This is the upper shell of a bench laboratory pump: front, control panel, deck and rear lip. Datum: middle of the width, drive screw line, bench; x right, y to the rear, z up.
- Side walls are welded on at x ±136.5.
- The floor tray's front edge is at y −178, z 10. Its rear wall, outer face y 65.8, reaches z 83 and takes M3 screws at x ±70, z 76.
- The deck is at z 88. Two drive blocks stand on it, y ±57, each held by four M4 screws from below: x −129.5, −117.5, 82 and 129.5, y ±36.
- A belt passes through a 19 × 41 mm opening at x −121, y 0.
- The panel has a 119 × 80.5 mm screen window under a bonded film of 143 × 104.5 mm, and a 4 mm lamp to its right.
- Spills on the deck must not reach screen or rear wall.
- Rails carry the drive's loads.
- 1,000 a year.

One sheet can form nose, panel, deck and lip with no seam for liquid to enter, so I laser-cut it from 1.2 mm DC01 and bend it five times. It is powder coated after the side walls are welded on, with the earth contacts masked.

The panel slopes at 23.5° towards the user. The bonded film needs a truly flat bed. With a nose radius of 21 mm the flat runs 113.9 mm down from the crest, and the film ends at 113.75 mm, so a larger radius would lift its lower edge.

Before and behind the deck the sheet rises 3.5 mm over a width of 7 mm. These dams send a spill off at the ends. The rear one starts near y 60, which leaves almost 3 mm behind the blocks. The four tight bends have an inside radius of one thickness. The rear lip ends at z 69, so it laps the tray's wall by 14 mm. Its screw holes are 4 mm, which gives the M3 screws room to find their threads.

The part in FreeCAD (millimetres):

```python
"""Cover."""

import FreeCAD as App
import Part
from FreeCAD import Vector
from math import radians, tan

SHEET = 1.2
HALF_W = 136.5
BOTTOM, DECK, BACK_Y = 10, 88, 67
CHIN_Y, NOSE_R, SLOPE = -180, 21, 23.5
CREST_Y, DAM_W, DAM_H = -71, 7, 3.5  # spill dams before and behind the deck
LIP_Z = 69
LIP_SCREWS, LIP_HOLE = [(-70, 76), (70, 76)], 4
CREST_Z = DECK + DAM_H
RISE = tan(radians(SLOPE))
NOSE = (CREST_Z - BOTTOM - RISE * (CREST_Y - CHIN_Y)) / (1 + RISE)  # the chin runs out at 45 degrees to meet the slope
COVER_SKIN = [(CHIN_Y, BOTTOM), (CHIN_Y - NOSE, BOTTOM + NOSE), (CREST_Y, CREST_Z), (CREST_Y + DAM_W, DECK),
              (BACK_Y - DAM_W, DECK), (BACK_Y, CREST_Z), (BACK_Y, LIP_Z)]
COVER_RADII = [NOSE_R, 2 * SHEET, SHEET, SHEET, 2 * SHEET]
SCREEN_DOWN = 61.5  # from the crest, down the slope
PANEL = (App.Placement(Vector(0, CREST_Y, CREST_Z), App.Rotation(Vector(1, 0, 0), SLOPE))
         * App.Placement(Vector(0, -SCREEN_DOWN, 0), App.Rotation()))
WINDOW = (119, 80.5, 1)
LAMP_AT = (103, 38)
LAMP_HOLE = 4
DRIVE_L, END_L, HOLDER_L = 275, 33, 63.5
END_X, HOLDER_X = END_L - DRIVE_L / 2, DRIVE_L / 2 - HOLDER_L
WELL_X = -END_L / 2
WELL = (19, 41, 5.5)
RAIL_Y = 36
END_SCREWS = [(x, y) for x in (-13, -25) for y in (-RAIL_Y, RAIL_Y)]  # the first pair holds the motor bracket too
HOLDER_SCREWS = [(x, y) for x in (8, 55.5) for y in (-RAIL_Y, RAIL_Y)]
DECK_SCREWS = [(END_X + x, y) for x, y in END_SCREWS] + [(HOLDER_X + x, y) for x, y in HOLDER_SCREWS]
CLEAR = {2.5: 2.9, 3: 3.4, 4: 4.5, 6: 6.6}
REAR = Vector(0, 1, 0)


def bent_line(points):
    """Edges through the points: straight runs with an arc at each bend."""
    edges = []
    for i in range(0, len(points) - 1, 3):
        edges.append(Part.LineSegment(points[i], points[i + 1]).toShape())
        if i + 3 < len(points):
            edges.append(Part.Arc(*points[i + 1:i + 4]).toShape())
    return edges


def folded(skin, radii, thickness):
    """Section of a bent sheet in the YZ plane; the metal lies to the right of its skin."""
    corners = [Vector(0, y, z) for y, z in skin]
    ways = [(b - a).normalize() for a, b in zip(corners, corners[1:])]
    rights = [way.cross(Vector(1, 0, 0)) for way in ways]
    outer, normals = [corners[0]], [rights[0]]
    for i, radius in enumerate(radii):
        setback = radius * tan(ways[i].getAngle(ways[i + 1]) / 2)
        start = corners[i + 1] - ways[i] * setback
        end = corners[i + 1] + ways[i + 1] * setback
        middle = (rights[i] + rights[i + 1]).normalize()
        reach = radius if rights[i].dot(ways[i + 1]) > 0 else -radius  # positive when bent to the right
        outer += [start, start + rights[i] * reach - middle * reach, end]
        normals += [rights[i], middle, rights[i + 1]]
    outer.append(corners[-1])
    normals.append(rights[-1])
    inner = [point + normal * thickness for point, normal in zip(outer, normals)]
    edges = bent_line(outer)
    edges.append(Part.LineSegment(outer[-1], inner[-1]).toShape())
    edges += bent_line(inner[::-1])
    edges.append(Part.LineSegment(inner[0], outer[0]).toShape())
    return Part.Face(Part.Wire(edges))


def window_cutter(width, height, radius):
    """Rounded block that cuts through a sheet whose skin is at z = 0."""
    block = Part.makeBox(width, height, 3 * SHEET, Vector(-width / 2, -height / 2, -2 * SHEET))
    return block.makeFillet(radius, [e for e in block.Edges if e.BoundBox.ZLength > SHEET])


def hole_cutter(diameter, x, y, z=0):
    """Upright cylinder that cuts through a sheet whose skin is at z."""
    return Part.makeCylinder(diameter / 2, 3 * SHEET, Vector(x, y, z - 2 * SHEET))


section = folded(COVER_SKIN, COVER_RADII, SHEET)
cover = section.translated(Vector(-HALF_W, 0, 0)).extrude(Vector(2 * HALF_W, 0, 0))

cutters = [window_cutter(*WINDOW).transformed(PANEL.toMatrix()),
           hole_cutter(LAMP_HOLE, *LAMP_AT).transformed(PANEL.toMatrix())]
cutters.append(window_cutter(*WELL).translated(Vector(END_X + WELL_X, 0, DECK)))
cutters += [hole_cutter(CLEAR[4], x, y, DECK) for x, y in DECK_SCREWS]
cutters += [Part.makeCylinder(LIP_HOLE / 2, 3 * SHEET, Vector(x, BACK_Y - 2 * SHEET, z), REAR)
            for x, z in LIP_SCREWS]

result = cover.cut(cutters)
Part.show(result)
```
